Heat from three places in a small closed transceiver has to cross an air gap to its metal cover, at a case temperature of up to 70 °C. One source is a flat chip, 4 x 4 mm, 0.6 W, with 1.2 mm between its face and the cover; the others are round cans of 4.8 and 4.7 mm diameter, 0.1 W each, with 1.1 and 1.15 mm at the closest point. The cover has a nest 4.3 mm square with 0.5 mm corners at each place, and casting tolerances change the gaps. One part should serve all three, which makes 1.5 million a year.

The gaps vary with the castings, so the part must be soft and start thicker than any of them. I use ceramic-filled silicone sheet, 1.5 mm thick. It is squeezed by a fifth under the chip and by about a quarter under the cans, so it keeps contact when a gap grows a little.

In plan it is 4 x 4 mm with 0.5 mm corners. That covers the chip up to its corners and leaves 0.15 mm a side in the nest, where the squeezed pad can spread.

With a grade of 3 W/m·K the chip's pad drops 0.6 x 0.0012 / (3 x 0.000016) = 15 K; the cans give off far less. One plain outline, cut by a steel-rule die, serves all three places and cannot be mixed up.

CAD program (CadQuery, mm):

```python
"""Thermal pad."""

import cadquery as cq

CHIP_W = 4.0
PAD_T = 1.5

result = (
    cq.Workplane("XY")
    .rect(CHIP_W, CHIP_W)
    .extrude(PAD_T)
    .edges("|Z")
    .fillet(0.5)
)
```
